- Closes the window in the front of an induction heater's output head, where two water-cooled coil connections come out, and steadies the transformer to which they belong.
- Datum: the window's centre, on the back of the aluminium front. The window is 155 x 125 mm. M5 screws sit 85.5 either side, 42 above and below.
- Room behind the front: 184 wide, between nuts on its side flanges.
- Connections: 18.5 either side, with round noses of 18 that may stand 0.5 off their place. Each has a 22 mm hexagon behind the plate and another in front, 5.7 apart. The plate must never keep the front one from tightening on its seal.
- Electrical: up to 150 V between the connections, 600 A at 30 to 80 kHz. The front is earthed.
- Load: a coil of 0.2 kg, centred 290 ahead, so at most 2 N x 290 mm = 0.6 N m. Coils are changed often.
- Warm, with drips of water at coil changes.
- 1,000 a year.

Metal here would short the output or heat in its field, so the plate is phenolic laminate. It is flat, so it is simply drilled and routed from sheet, with no tool to pay for.

At 5 mm thick it lies between the two hexagons with 0.7 mm to spare. The front hexagon therefore always tightens on its seal and not on the plate, yet the transformer can only move by that little.

The two holes are 19 mm, which gives the 18 mm noses their 0.5 mm either way. The 22 mm hexagons still overlap the holes all round. Between the hexagons' corners, 37 - 25.4 = 11.6 mm of laminate separates the two poles.

The outline is 183 x 140 mm. It overlaps the window by 14 mm at each side, where the four 5.5 mm screw holes are, and by 7.5 mm above and below. In width it just passes between the nuts on the flanges.

The part in FreeCAD (millimetres):

```python
"""Face plate. Its front face, which lies on the back of the aluminium front, is at z = 0; z points ahead and y up.
The window's centre is at x = 0, y = 131.5."""

import FreeCAD as App
import Part
from FreeCAD import Vector

CLEAR = {3: 3.4, 4: 4.5, 5: 5.5, 6: 6.6, 8: 9}
FACE_PLATE = (183, 140)
FACE_T = 5
UNION_X = 18.5
UNION_Z = 131.5
FACE_HOLE = 19  # round a stem's nose and its washer, which may stand 0.5 off their place
FACE_SCREWS = [(x, UNION_Z + z) for z in (-42, 42) for x in (-85.5, 85.5)]


def pair(spot, apart):
    return [(spot[0] + way * apart / 2, spot[1]) for way in (-1, 1)]


def rod(d, z0, z1, at=((0, 0),)):
    """Round bosses, or holes, from z0 to z1 at each place."""
    return [Part.makeCylinder(d / 2, z1 - z0, Vector(x, y, z0)) for x, y in at]


def pad(w, h, r, z0, z1, at=(0, 0)):
    """Pad with round corners."""
    box = Part.makeBox(w, h, z1 - z0, Vector(at[0] - w / 2, at[1] - h / 2, z0))
    corners = [e for e in box.Edges if abs(e.Curve.Direction.z) > 0.9]
    return box.makeFillet(r, corners)


plate = pad(*FACE_PLATE, 3, -FACE_T, 0, (0, UNION_Z))
plate = plate.cut(rod(CLEAR[5], -FACE_T, 0, FACE_SCREWS))
plate = plate.cut(rod(FACE_HOLE, -FACE_T, 0, pair((0, UNION_Z), 2 * UNION_X)))

result = plate
Part.show(result)
```
